- The link between shoulder and elbow of a 24 kg robot arm. The two axes are parallel, 760 mm apart.
- Depths count inboard from the shoulder reducer's output face. The elbow reducer's output face is at 22.
- Shoulder output: 165 pilot, nine M12 threads at 67.5 radius and three at 45. The reducer's body, 204 across, begins at 6.
- Elbow output: 110 pilot, nine M8 threads at 45 radius and three at 30. The body, 136 across, begins at 26.
- Where the arm swings, the turret comes out to 24 within 255 of the shoulder axis; the elbow housing comes out to 37 within 140 of the elbow axis.
- Stop blocks, 44 by 42 with four M10, sit 222 above the shoulder axis and 110 below the elbow axis, with their feet at depths 16 and 29.
- Two harness clips sit on the outboard side, 260 and 440 up.
- Fresh grease enters the reducers from the turret and the elbow housing; the old grease leaves each on the outboard side, through an M10 x 1 port on its axis. A zero gauge enters two 5 mm holes: one faces inboard, 158 above the shoulder axis; the other is in the back of the elbow end, level with its axis, at depth 23.
- Peak drive torque: 3,000 N m at the shoulder, 1,000 at the elbow.
- It must be stiff. Yearly need: 400.

Stiffness decides the material. Aluminium in the same outline would need walls about 2.4 times as thick and would weigh nearly as much, so this is ductile iron, sand-cast with cores as a closed box with 9 mm walls.

The middle is about 130 deep and 80 wide, with a section modulus near 105 cm³. Even the full 3,000 N m gives only 29 MPa there. The beam steps outboard between its ends, and two 56 mm openings in the inner wall hold the core. The four bosses for equipment threads stand up to 9 mm proud of that wall and off the mould's parting, so as drawn they lock in the sand: the pattern must carry them as loose pieces.

Each end is a disc with a recess for the reducer's body and a pilot for its output. The screws clamp 22 mm of iron at the shoulder and 18 mm at the elbow. Both pilots and faces are machined in one holding, because any error between them tilts the whole forearm.

At its peak torque the shoulder's drive presses a buffer with 3,000 / 0.222 = 13.5 kN, and a crash at full speed strikes harder. The stop blocks therefore stand in slots 5 mm deep, which take the blow off their screws.

CAD program (build123d, mm):

```python
"""Lower arm. The Y axis is the shoulder axis and looks inboard; the brief's depth 0 is at y = -137. X looks forward, and Z up to the elbow."""

import math
from functools import cache
from typing import NamedTuple
from build123d import *

ARM_LENGTH = 760
DRAFT = 1.5
STOCK = 3  # left on cast faces that are machined
DRILL_POINT, LONG_DRILL_POINT = 140, 118
PITCH = {3: 0.5, 4: 0.7, 5: 0.8, 6: 1, 8: 1.25, 10: 1.5, 12: 1.75, 16: 2}
FINE_PITCH = 1
CLEARANCE = {3: 3.4, 4: 4.5, 5: 5.5, 6: 6.6, 8: 9, 10: 11, 12: 13.5}
CAP_HEAD = {3: (5.5, 2.5), 4: (7, 3), 5: (8.5, 4), 6: (10, 5), 8: (13, 6), 10: (16, 8), 12: (18, 10)}  # ISO 4762: head, key
COUNTERBORE = {3: 6.5, 4: 8, 5: 10, 6: 11, 8: 15, 10: 18, 12: 20}
CENTRE = ((0, 0),)


def spot(side, level, u=0, v=0):
    return Vector({"X": (level, u, v), "Y": (u, level, v), "Z": (u, v, level)}[side[-1]])


def sign(side):
    return -1 if side[0] == "-" else 1


def seat_plane(side, level, at=(0, 0)):
    """The plane at that level whose normal looks toward the side."""
    return Plane(spot(side, level, *at), x_dir=spot(side, 0, 1, 0), z_dir=spot(side, sign(side)))


def seated(side, level, at=(0, 0), turn=0):
    return seat_plane(side, level, at).location * Rot(0, 0, turn)


def polar(r, angle, centre=(0, 0)):
    return centre[0] + r * math.cos(math.radians(angle)), centre[1] + r * math.sin(math.radians(angle))


def bolt_circle(d, count, start=0, centre=(0, 0)):
    return [polar(d / 2, start + 360 * k / count, centre) for k in range(count)]


def grid(width, height, centre=(0, 0)):
    return [(centre[0] + a * width / 2, centre[1] + b * height / 2) for a, b in ((1, 1), (-1, 1), (-1, -1), (1, -1))]


def rounded(*corners):
    """The outline of an anticlockwise polygon (u, v, corner radius)."""
    circles = []
    for before, (u, v, r), after in zip(corners[-1:] + corners[:-1], corners, corners[1:] + corners[:1]):
        a, b = Vector(before[0] - u, before[1] - v).normalized(), Vector(after[0] - u, after[1] - v).normalized()
        turn = b.cross(a).Z
        centre = Vector(u, v) + (a + b) * (r / abs(turn))
        circles.append((centre.X, centre.Y, math.copysign(r, turn)))
    return circles


def oblong(u0, u1, v0, v1, r):
    return [(u0 + r, v0 + r, r), (u1 - r, v0 + r, r), (u1 - r, v1 - r, r), (u0 + r, v1 - r, r)]


def centred(width, height, r, at=(0, 0)):
    return oblong(at[0] - width / 2, at[0] + width / 2, at[1] - height / 2, at[1] + height / 2, r)


def inset(outline, by):
    return [(u, v, r - by) for u, v, r in outline]


def corner_arcs(outline):
    """Start, middle and end of the arc that the outline makes on each of its circles."""
    normals = []
    for (u, v, r), (u2, v2, r2) in zip(outline, outline[1:] + outline[:1]):
        normals.append(math.degrees(math.atan2(v2 - v, u2 - u) - math.acos((r - r2) / math.hypot(u2 - u, v2 - v))))
    arcs = []
    for (u, v, r), first, last in zip(outline, normals[-1:] + normals[:-1], normals):
        sweep = (last - first) % 360 if r > 0 else -((first - last) % 360)
        arcs.append([polar(r, first + sweep * t, (u, v)) for t in (0, 0.5, 1)])
    return arcs


def contour(side, level, outline):
    if len(outline) == 1:
        return Wire.make_circle(outline[0][2], seat_plane(side[-1], level, outline[0][:2]))
    arcs = [[spot(side, level, *p) for p in arc] for arc in corner_arcs(outline)]
    return Wire([edge for arc, after in zip(arcs, arcs[1:] + arcs[:1]) for edge in (Edge.make_three_point_arc(*arc), Edge.make_line(arc[2], after[0]))])


def pad(side, outline, start, end, draft=0, edge=0):
    """An outline extruded from start to end, narrowing by its draft, with the far edge rounded."""
    if draft:
        far = inset(outline, abs(end - start) * math.tan(math.radians(draft)))
        solid = Solid.make_loft([contour(side, start, outline), contour(side, end, far)], ruled=True)
    else:
        solid = Solid.extrude(Face(contour(side, start, outline)), spot(side, end - start))
    return solid.fillet(edge, edges_at(solid, side, end)) if edge else solid


def edges_at(shape, side, level):
    way = spot(side, 1)
    return [e for e in shape.edges() if all(abs((e @ t).dot(way) - level) < 1e-3 for t in (0, 0.4, 1))]


def rod(side, d, start, end, at=(0, 0)):
    return Solid.make_cylinder(d / 2, abs(end - start), seat_plane(side[-1], min(start, end), at))


def turned(profile, side="Z", at=(0, 0)):
    """A profile (diameter, level), or (diameter, level, corner radius), revolved about the side's axis."""
    points = [spot(side, p[1], at[0] - p[0] / 2, at[1]) for p in profile]
    face = Face(Wire.make_polygon(points))
    for point, p in zip(points, profile):
        if len(p) > 2:
            face = face.fillet_2d(p[2], [face.vertices().sort_by_distance(point)[0]])
    return Solid.revolve(face, 360, Axis(spot(side, 0, *at), spot(side, 1)))


def flowing(side, rows, section, count=24):
    """A loft along the side's axis. Each row is a level and the sizes of the section there; the rows are joined by curves that never overshoot."""
    rates = [[(q - p) / (b[0] - a[0]) for p, q in zip(a, b)] for a, b in zip(rows, rows[1:])]
    slopes = [rates[0], *([2 * p * q / (p + q) if p * q > 0 else 0 for p, q in zip(a, b)] for a, b in zip(rates, rates[1:])), rates[-1]]
    wires = []
    for i in range(count):
        level = rows[0][0] + (rows[-1][0] - rows[0][0]) * i / (count - 1)
        k = sum(row[0] < level for row in rows[1:-1])
        h = rows[k + 1][0] - rows[k][0]
        t = (level - rows[k][0]) / h
        sizes = [(1 + 2 * t) * (1 - t) ** 2 * a + t * (1 - t) ** 2 * h * p + t * t * (3 - 2 * t) * b + t * t * (t - 1) * h * q
                 for a, b, p, q in zip(rows[k], rows[k + 1], slopes[k], slopes[k + 1])]
        wires.append(contour(side, level, section(*sizes[1:])))
    return Solid.make_loft(wires)


def hexagon(across_flats, start, end):
    corners = [(*p, start) for p in bolt_circle(across_flats / math.cos(math.pi / 6), 6)]
    return Solid.extrude(Face(Wire.make_polygon(corners)), (0, 0, end - start))


def chamfered(*corners):
    """A turned profile in which each corner (diameter, level, size) is broken at 45 degrees."""
    profile = []
    for before, corner, after in zip(corners[-1:] + corners[:-1], corners, corners[1:] + corners[:1]):
        if len(corner) == 2:
            profile.append(corner)
            continue
        d, z, size = corner
        for other in (before, after):
            way = Vector((other[0] - d) / 2, other[1] - z).normalized() * size
            profile.append((d + 2 * way.X, z + way.Y))
    return profile


def cut(*solids):
    add(list(solids), mode=Mode.SUBTRACT)


def blend(builder, solid, radius, mode=Mode.ADD):
    """Joins a solid to a casting, or scoops it out, with a fillet all along the seam."""
    before = builder.part
    add(solid, mode=mode)
    skins = before.shells()[0], solid.shells()[0]
    fillet([e for e in builder.edges(Select.LAST) if all(skin.distance_to(e @ 0.45) < 1e-3 for skin in skins)], radius)


class Seat(NamedTuple):
    """A round face, bore or recess, cut from a side between its mouth and its floor. A lead-in marks an H7 fit."""
    name: str
    side: str
    d: float
    mouth: float
    floor: float
    at: tuple = CENTRE
    lead_in: float = 0

    def cutters(self):
        inward = -sign(self.side) * self.lead_in
        mouth = [(self.d, self.mouth + inward), (self.d + 2 * self.lead_in, self.mouth)] if self.lead_in else [(self.d, self.mouth)]
        return [turned([(0, self.floor), (self.d, self.floor), *mouth, (0, self.mouth)], self.side, p) for p in self.at]


class Pocket(NamedTuple):
    """A face, window or pocket inside an outline, or so many of them evenly round the side's axis."""
    name: str
    side: str
    outline: list
    mouth: float
    floor: float
    around: int = 1

    def cutters(self):
        first = pad(self.side, self.outline, self.floor, self.mouth)
        return [first.rotate(Axis((0, 0, 0), spot(self.side, 1)), 360 * k / self.around) for k in range(self.around)]


class Holes(NamedTuple):
    """Holes that are "drilled", "reamed", "flat" bottomed or "tapped" to that depth."""
    name: str
    side: str
    d: float
    mouth: float
    depth: float
    at: tuple = CENTRE
    kind: str = "drilled"
    through: float = 0  # depth of the drill under a tap or reamer, if not the usual one
    tip: float = DRILL_POINT
    fine: float = 0  # pitch, if not coarse

    pitch = property(lambda self: self.fine or PITCH[self.d])

    @property
    def drill(self):
        """Diameter and depth of the drilled hole."""
        if self.kind == "tapped":
            return round(self.d - self.pitch, 1), self.through or self.depth + 3 * self.pitch
        return (round(self.d - 0.2, 1), self.through or self.depth + 1) if self.kind == "reamed" else (self.d, self.depth)

    def cutters(self):
        core, deep = self.drill
        point = 0 if self.kind == "flat" else core / 2 / math.tan(math.radians(self.tip / 2))
        steps = dict.fromkeys([(0, 0), (self.d, 0), (self.d, self.depth), (core, self.depth), (core, deep), (0, deep + point)])
        return [turned([(d, self.mouth - sign(self.side) * z) for d, z in steps], self.side, p) for p in self.at]

    def threads(self):
        floor = self.mouth - sign(self.side) * self.depth
        return [{"male": False, "d": self.d, "pitch": self.pitch, "from": list(spot(self.side, self.mouth, *p)), "to": list(spot(self.side, floor, *p))} for p in self.at]


class Screws(NamedTuple):
    """A pattern of ISO 4762 screws put in from a side: the heads bear at one level, the thread begins at another."""
    size: int
    length: int
    side: str
    head: float
    face: float
    at: list

    standard = "ISO4762"

    def clear(self, name):
        return Holes(name, self.side, CLEARANCE[self.size], self.head, abs(self.head - self.face) + 1, self.at)

    def sunk(self, name, surface):
        return Holes(name, self.side, COUNTERBORE[self.size], surface, abs(surface - self.head), self.at, "flat")

    def tapped(self, name="screws", through=0):
        depth = math.ceil(self.length - abs(self.head - self.face) + 2 * PITCH[self.size])
        return Holes(name, self.side, self.size, self.face, depth, self.at, "tapped", through)

    def bores(self):
        """Clearance holes as outlines, for sheet."""
        return [[(*p, CLEARANCE[self.size] / 2)] for p in self.at]

    def on(self, link):
        return [link * seated(self.side, self.head, p) * make_cap_screw(self.size, self.length) for p in self.at]


def machine(features):
    """Cuts a list of features, one side at a time."""
    for side in dict.fromkeys(f.side for f in features):
        cut(*[solid for f in features if f.side == side for solid in f.cutters()])


class Cycloid(NamedTuple):
    """A two-stage cycloidal reducer: the case seats on z = 0, the output looks along +z. Its sizes go with the module"""
    name: str
    module: float
    case_screw: tuple  # size, length, count
    carrier_screw: tuple  # size, length, grip
    motor_gap: float  # from the motor's flange to the case's seat

    outside = property(lambda self: 162 * self.module)
    pilot = property(lambda self: 124 * self.module)
    pilot_depth = property(lambda self: 16 * self.module)
    flange = property(lambda self: 14 * self.module)
    body = property(lambda self: 136 * self.module)
    body_end = property(lambda self: 34 * self.module)
    carrier = property(lambda self: 110 * self.module)
    output = property(lambda self: 38 * self.module)
    o_ring = property(lambda self: 128 * self.module)
    cranks = property(lambda self: bolt_circle((SUN_TEETH + PLANET_TEETH) * self.module, 3, 90))

    @property
    def case_screws(self):
        size, length, count = self.case_screw
        return Screws(size, length, "+Z", self.flange, 0, bolt_circle(150 * self.module, count, 180 / count))

    @property
    def carrier_screws(self):
        size, length, grip = self.carrier_screw
        at = [polar(r * self.module, group + turn) for group in (30, 150, 270) for r, turn in ((45, -19), (45, 0), (45, 19), (30, 0))]
        return Screws(size, length, "+Z", self.output + grip, self.output, at)

    def case_mount(self, name, side, level, at=(0, 0), through=0):
        holes = self.case_screws.tapped(name, through)
        return holes._replace(side=side, mouth=level, at=[(at[0] + u, at[1] + v) for u, v in holes.at])

    def carrier_mount(self, name, side, level, at=(0, 0), flip=1):
        holes = self.carrier_screws.clear(name)
        return holes._replace(side=side, mouth=level, at=[(at[0] + u, at[1] + flip * v) for u, v in holes.at])


SUN_TEETH = 12
PLANET_TEETH = 42
MAIN_REDUCER = Cycloid("cycloidal reducer, two-stage, size 125, 141 to 1, 1225 N m, with angular contact main bearings and supported input gear", 1.5, (10, 35, 12), (12, 40, 22), 50)
ELBOW_REDUCER = Cycloid("cycloidal reducer, two-stage, size 42, 141 to 1, 412 N m, with angular contact main bearings and supported input gear", 1, (6, 25, 16), (8, 30, 18), 107)
GREASE_PLUG = 10  # M10 x 1, for plugs to DIN 906 and 908
ZERO_PIN = 5


def grease_port(name, side, mouth, at, through, tip=DRILL_POINT):
    return Holes(name, side, GREASE_PLUG, mouth, 12, [at], "tapped", through, tip, FINE_PITCH)


def zero_hole(side, mouth, at, depth=6):
    """Every joint has one on each of its links; at zero a gauge enters both"""
    return Holes("zero hole", side, ZERO_PIN, mouth, depth, [at], "reamed", depth, LONG_DRILL_POINT)


@cache
def make_cap_screw(size, length):
    head, key = CAP_HEAD[size]
    with BuildPart() as screw:
        add(turned(chamfered((0, -length), (size, -length), (size, 0), (head, 0), (head, size, size / 10), (0, size))))
        cut(hexagon(key, size / 2, size))
    return screw.part


CLIP_SPAN = 54
SHOULDER_SEAT = -80
STOP_LENGTH, STOP_WIDTH, STOP_HEIGHT, STOP_SLOT = 44, 42, 32, 5  # the blocks on the lower arm stand in slots, which take the blow off their screws
SHOULDER_STOP_RADIUS = 222
SHOULDER_ZERO = 158
ELBOW = (0, ARM_LENGTH)
ARM_BACK, ARM_WALL = -226, 9
ARM_ROWS = [  # z, outer and inner y, rear and front x
    (-10, -165, -120, -104, 104),
    (45, -195, -119, -103, 98),
    (92, -221, -118, -102, 89),
    (115, ARM_BACK, -118, -101, 84),
    (185, ARM_BACK, -119, -99, 63),
    (210, ARM_BACK, -123, -99, 56),
    (280, ARM_BACK, -143, -98, 42),
    (310, ARM_BACK, -146, -98, 38),
    (450, ARM_BACK, -147, -98, 34),
    (560, ARM_BACK, -144, -92, 37),
    (625, -223, -133, -83, 46),
    (655, -210, -125, -80, 52),
    (715, -173, -113, -76, 66),
    (772, -138, -110, -73, 73),
]
SHOULDER_DISC, SHOULDER_DISC_FACE, SHOULDER_DISC_BACK = 244, -114, -178
ELBOW_DISC, ELBOW_DISC_FACE, ELBOW_DISC_BACK = 170, -105, -148
ELBOW_SEAT = -77
SHOULDER_OUTPUT, ELBOW_OUTPUT = SHOULDER_SEAT - MAIN_REDUCER.output, ELBOW_SEAT - ELBOW_REDUCER.output
SHOULDER_SCREW_FACE, ELBOW_SCREW_FACE = SHOULDER_OUTPUT - MAIN_REDUCER.carrier_screw[2], ELBOW_OUTPUT - ELBOW_REDUCER.carrier_screw[2]
CORE_HOLES, CORE_HOLE = [(-33, 300), (-33, 435)], 56
ARM_BOSS = 22
ARM_BOSS_THREADS = [Holes("equipment threads", "+Y", 6, face, 10, [(rear, z), (front, z)], "tapped") for z, face, rear, front in ((266, -133, -72, 18), (480, -140, -76, 8))]
ELBOW_STOP_RADIUS = 110
STOP_SEATS = {"Shoulder": ((0, SHOULDER_STOP_RADIUS), SHOULDER_DISC_FACE - 2), "Elbow": ((0, ARM_LENGTH - ELBOW_STOP_RADIUS), ELBOW_DISC_FACE + 2)}
STOP_SCREWS = Screws(10, 40, "+Z", STOP_HEIGHT - 7, 0, grid(22, 21))
CLIP_SEAT, CLIPS = ARM_BACK - 2, [(-32, 260), (-32, 440)]
CLIP_SCREWS = Screws(6, 12, "-Y", CLIP_SEAT - 2, CLIP_SEAT, [(x + way * CLIP_SPAN / 2, z) for x, z in CLIPS for way in (-1, 1)])
ARM_CLAMPS = [(-76, 150), (54, 150), (-68, 368), (5, 368), (-62, 590), (14, 590)]
ARM_HOLES = [Holes("clamping holes", side, 6.8, level, 50, ARM_CLAMPS) for side, level in (("-Y", ARM_BACK), ("+Y", SHOULDER_DISC_FACE))]
ARM_CUTS = [
    Seat("shoulder face", "+Y", SHOULDER_DISC + 6, SHOULDER_DISC_FACE + STOCK, SHOULDER_DISC_FACE),
    Seat("room for the shoulder reducer", "+Y", MAIN_REDUCER.body + 4, SHOULDER_DISC_FACE, SHOULDER_OUTPUT + 4 + STOCK),
    Seat("floor of that room", "+Y", MAIN_REDUCER.body + 4, SHOULDER_OUTPUT + 4 + STOCK, SHOULDER_OUTPUT + 4),
    Seat("shoulder carrier pilot", "+Y", MAIN_REDUCER.carrier, SHOULDER_OUTPUT + 4, SHOULDER_OUTPUT, lead_in=1),
    Seat("elbow face", "+Y", ELBOW_DISC + 2, ELBOW_DISC_FACE + 2 + STOCK, ELBOW_DISC_FACE, [ELBOW]),
    Seat("room for the elbow reducer", "+Y", ELBOW_REDUCER.body + 4, ELBOW_DISC_FACE, ELBOW_OUTPUT + 3, [ELBOW]),
    Seat("elbow carrier pilot", "+Y", ELBOW_REDUCER.carrier, ELBOW_OUTPUT + 3, ELBOW_OUTPUT, [ELBOW], 0.5),
    *[feature for at, level in STOP_SEATS.values() for feature in (
        Pocket("stop seat", "+Y", centred(86, 52, 11, at), level + STOCK, level),
        Pocket("stop slot", "+Y", centred(STOP_LENGTH + 0.1, STOP_WIDTH + 10, 6.5, at), level, level - STOP_SLOT),
        STOP_SCREWS.tapped("stop screws")._replace(side="+Y", mouth=level - STOP_SLOT, at=[(at[0] + u, at[1] + v) for u, v in STOP_SCREWS.at]))],
    zero_hole("+Y", SHOULDER_DISC_FACE, (0, SHOULDER_ZERO)),
    *ARM_BOSS_THREADS,
    zero_hole("-X", -ELBOW_DISC / 2, (-114, ARM_LENGTH)),
    Seat("shoulder screw face", "-Y", 160, SHOULDER_SCREW_FACE - STOCK - 3, SHOULDER_SCREW_FACE),
    Seat("elbow screw face", "-Y", 108, ELBOW_SCREW_FACE - STOCK - 3, ELBOW_SCREW_FACE, [ELBOW]),
    MAIN_REDUCER.carrier_mount("shoulder carrier screws", "-Y", SHOULDER_SCREW_FACE),
    ELBOW_REDUCER.carrier_mount("elbow carrier screws", "-Y", ELBOW_SCREW_FACE, ELBOW),
    grease_port("shoulder grease port", "-Y", SHOULDER_SCREW_FACE, (0, 0), 24),
    grease_port("elbow grease port", "-Y", ELBOW_SCREW_FACE, ELBOW, 20),
    *[Pocket("clip seat", "-Y", centred(100, 40, 12, at), CLIP_SEAT - STOCK, CLIP_SEAT) for at in CLIPS],
    CLIP_SCREWS.tapped("clip screws")._replace(depth=16),
]


def arm_section(outer, inner, rear, front, wall=0):
    """A rounded box that leans in both ways from the parting at x = 0."""
    lean = math.tan(math.radians(DRAFT))
    corners = ((rear, outer - rear * lean, 13), (0, outer, 200), (front, outer + front * lean, 13), (front, inner - front * lean, 13), (0, inner, 200), (rear, inner + rear * lean, 13))
    return inset(rounded(*corners), wall)


def lower_arm_skin():
    with BuildPart() as skin:
        add(flowing("Z", ARM_ROWS, arm_section, 36))
        add(pad("Y", [(0, 0, SHOULDER_DISC / 2)], SHOULDER_DISC_FACE + STOCK, SHOULDER_DISC_BACK, edge=12))
        add(pad("Y", [(0, 0, SHOULDER_DISC / 2 - 1), (14, 160, 52)], -121, SHOULDER_DISC_BACK + 2, edge=14))  # the disc runs out into the arm's front
        blend(skin, pad("Y", [(*ELBOW, ELBOW_DISC / 2)], ELBOW_DISC_FACE + STOCK, ELBOW_DISC_BACK, edge=8), 5)
        add([pad("X", oblong(-150, level + STOCK, z - 24, z + 24, 4), 0, x, DRAFT, 2) for (_, z), level in STOP_SEATS.values() for x in (-36, 36)])
        add([pad("X", oblong(-150, ELBOW_DISC_FACE - 4, 664, 687, 4), 0, x, DRAFT, 2) for x in (-30, 30)])  # it ties the elbow's stop seat to the disc
        add(pad("Y", [(0, SHOULDER_ZERO, 14)], -126, SHOULDER_DISC_FACE, 10))
        add([pad("X", oblong(CLIP_SEAT - STOCK, ARM_BACK + 8, z - 14, z + 14, 4), 0, x + end, 1.1, 2) for x, z in CLIPS for end in (-41, 41)])
        add([pad("Y", [(*at, ARM_BOSS / 2)], pair.mouth - 14, pair.mouth, 10, 2) for pair in ARM_BOSS_THREADS for at in pair.at])
    return skin.part


def lower_arm_rooms():
    with BuildPart() as rooms:
        add(flowing("Z", ARM_ROWS, lambda *sizes: arm_section(*sizes, ARM_WALL), 36))
        add(pad("X", rounded((-240, 112, 5), (-146, 112, 12), (-151, 250, 8), (-100, 250, 5), (-100, 625, 5), (-138, 625, 8), (-148, 684, 10), (-240, 684, 5)), -130, 130), mode=Mode.INTERSECT)
        add([rod("Y", CORE_HOLE, -170, -125, at) for at in CORE_HOLES])
        add(turned([(0, -240), (190, -240), (172, SHOULDER_SCREW_FACE - STOCK, 5), (0, SHOULDER_SCREW_FACE - STOCK)], "Y"))
        for reducer, floor, at in ((MAIN_REDUCER, SHOULDER_OUTPUT + 4, (0, 0)), (ELBOW_REDUCER, ELBOW_OUTPUT + 3, ELBOW)):
            add(pad("Y", [(*at, reducer.body / 2 + 2 - STOCK)], -95, floor + STOCK, edge=3))
        add(turned([(0, -240), (130, -240), (118, ELBOW_SCREW_FACE - STOCK, 4), (0, ELBOW_SCREW_FACE - STOCK)], "Y", ELBOW))
    return rooms.part


with BuildPart() as arm:
    add(lower_arm_skin())
    cut(lower_arm_rooms())
    machine(ARM_HOLES + ARM_CUTS)

result = arm.part
```
